Close the left front side of a quadcopter's body, let air in to a hot video module, and hold the canopy so that a finger can free it. In mm from the motors' midpoint, nose to -y, z from the belly's top: belly and deck are 20 apart, with 2.3 peg holes at (21.5, -94) and (33.2, -41.5), 1.8 deep in the belly; the hull's edge runs straight from (12.8, -203) by (30.2, -60) to (47.5, -18), and the arms leave room from y -100 to -34. The module is 33.5 square about (0, -55) and reaches z 15; the canopy's tab hangs 1.6 inside the hull's edge at y -81, with a barb 14 wide that stands out 0.85 between z 9.5 and 17. No frame load may pass through it; 800 a year.

Wall, air scoop, catch and spring button can be one piece if it is printed from nylon powder, and at 800 a year that avoids a mould with slides.

The wall is 1.8 thick and 19.8 high, so it stays 0.2 short of the deck and carries no frame load. Two posts with 2 mm pegs locate it in both plates.

For air there is an opening 14.5 long and 13.5 high beside the module. A slanted vane behind it turns the stream inward.

At the catch the wall is thinned from inside to 0.95 to pass the canopy's tab, and the barb snaps out under the top of a window with 0.8 of hold. A button fills the window on a spring leaf, which is 1 thick over its last 4 mm. A pip on its back stops 0.15 from the barb, so about 1 mm of push frees it. That turns the leaf by 0.08 radian and strains it by 0.08 x 1 / (2 x 4), or 1%, and a little more at its root, which PA12 stands many times.

The model, in CadQuery:

```python
"""Front panel left."""

import cadquery as cq

BELLY_Z = 11.5
BELLY_T = 2.5
BOX_H = 20
FLOOR_Z = BELLY_Z + BELLY_T
HULL = [(-203, 12.8), (-60, 30.2), (-18, 47.5), (18, 47.5), (79, 28.3), (127, 22)]  # y, half width
PRINT_PLAY = 0.3
WALL_H = BOX_H - 0.2  # printed walls stay short of the deck, which bears on metal only
PANEL_INSET = 0.6
PANEL_T = 1.8
FRONT_PANEL = (-99.5, -36.5)
SCOOP = (-59, -44.5, 13.5)
FRONT_PEGS = (-94, -41.5)
PEG_D = 2
PEG_L = 1.5
PEG_INSET = 4.6
CATCH_Y, CATCH_W, CATCH_FOOT, CATCH_TOP, BUTTON_PROUD, BUTTON_SLIT = -81, 14, 23.5, 31, 1.4, 0.6
CATCH_INSET = 1.6
BARB = 0.85
BUTTON_LEAF = (6, 1)
BASE = (True, True, False)


def half_width(y):
    """Half the hull's width at y."""
    (y0, w0), (y1, w1) = next(((a, b) for a, b in zip(HULL, HULL[1:]) if y <= b[0]), HULL[-2:])
    return w0 + (w1 - w0) * (y - y0) / (y1 - y0)


def hull_line(y0, y1, inset):
    """The hull's left edge from y0 to y1, drawn in by inset."""
    return [(half_width(y) - inset, y) for y in (y0, *(y for y, _ in HULL if y0 < y < y1), y1)]


def catch_place(z):
    """On the canopy's rim at a catch, at height z: x outward, y along the rim."""
    outward = (HULL[1][0] - HULL[0][0], HULL[0][1] - HULL[1][1], 0)
    return cq.Workplane(cq.Plane((half_width(CATCH_Y), CATCH_Y, z), outward, (0, 0, 1)))


def side_wall(span, pegs):
    """A wall between belly and deck, on two pegged posts; z = 0 is the belly's top."""
    wall = (
        cq.Workplane("XY")
        .polyline([*hull_line(*span, PANEL_INSET), *hull_line(*span, PANEL_INSET + PANEL_T)[::-1]])
        .close()
        .extrude(WALL_H)
    )
    places = [(half_width(y) - PEG_INSET, y) for y in pegs]
    posts = cq.Workplane("XY", origin=(0.6, 0, 0)).pushPoints(places).box(4.4, 3.4, WALL_H, centered=BASE)
    pins = cq.Workplane("XY", origin=(0, 0, -PEG_L)).pushPoints(places).circle(PEG_D / 2).extrude(BOX_H + 2 * PEG_L)
    return wall.union(posts).union(pins).faces("<Z or >Z").edges().chamfer(0.3)


def button_plan():
    """A raised button on a leaf; the pip on its back pushes the canopy's barb out of the window."""
    (length, thick), end, pip = BUTTON_LEAF, CATCH_W / 2 + PRINT_PLAY, BARB - CATCH_INSET + 0.15
    front, root, face, back = BUTTON_SLIT - end, end + length + 0.5, -PANEL_INSET - 0.1, pip + 0.4
    return [(BUTTON_PROUD, front), (BUTTON_PROUD, end), (face, end + 2), (face, root), (face - thick, root), (face - thick, end), (back, end),
            (back, 2), (pip, 1.5), (pip, -1.5), (back, -2), (back, front)]


y0, y1, high = SCOOP
vane = half_width(y1) - PANEL_INSET - 1
turning_vane = (
    cq.Workplane("XY")
    .polyline([(vane, y1), (vane, y1 + 1.4), (23, y1 + 3.4), (23, y1 + 2)])
    .close()
    .extrude(high)  # turns the air onto the video module
)
scoop = cq.Workplane("XY", origin=(half_width(y0), (y0 + y1) / 2, 0)).box(20, y1 - y0, high, centered=BASE)

window_z = CATCH_FOOT - FLOOR_Z - BUTTON_SLIT
window = (
    catch_place(window_z)
    .center(0, BUTTON_LEAF[0] / 2)
    .box(8, CATCH_W + 2 * PRINT_PLAY + BUTTON_LEAF[0], CATCH_TOP - CATCH_FOOT + BUTTON_SLIT + PRINT_PLAY, centered=BASE)  # the canopy's barb catches under this window's top
)
tab_way = (
    catch_place(window_z)
    .center(0.05 - CATCH_INSET - 1, 0)
    .box(2, CATCH_W + 2 * PRINT_PLAY, WALL_H, centered=BASE)  # the way for its tab
)
button = (
    catch_place(CATCH_FOOT - FLOOR_Z)
    .polyline(button_plan())
    .close()
    .extrude(CATCH_TOP - CATCH_FOOT + PRINT_PLAY - BUTTON_SLIT)
)

result = (
    side_wall(FRONT_PANEL, FRONT_PEGS)
    .union(turning_vane)
    .cut(scoop)
    .cut(window)
    .cut(tab_way)
    .union(button)
)
```
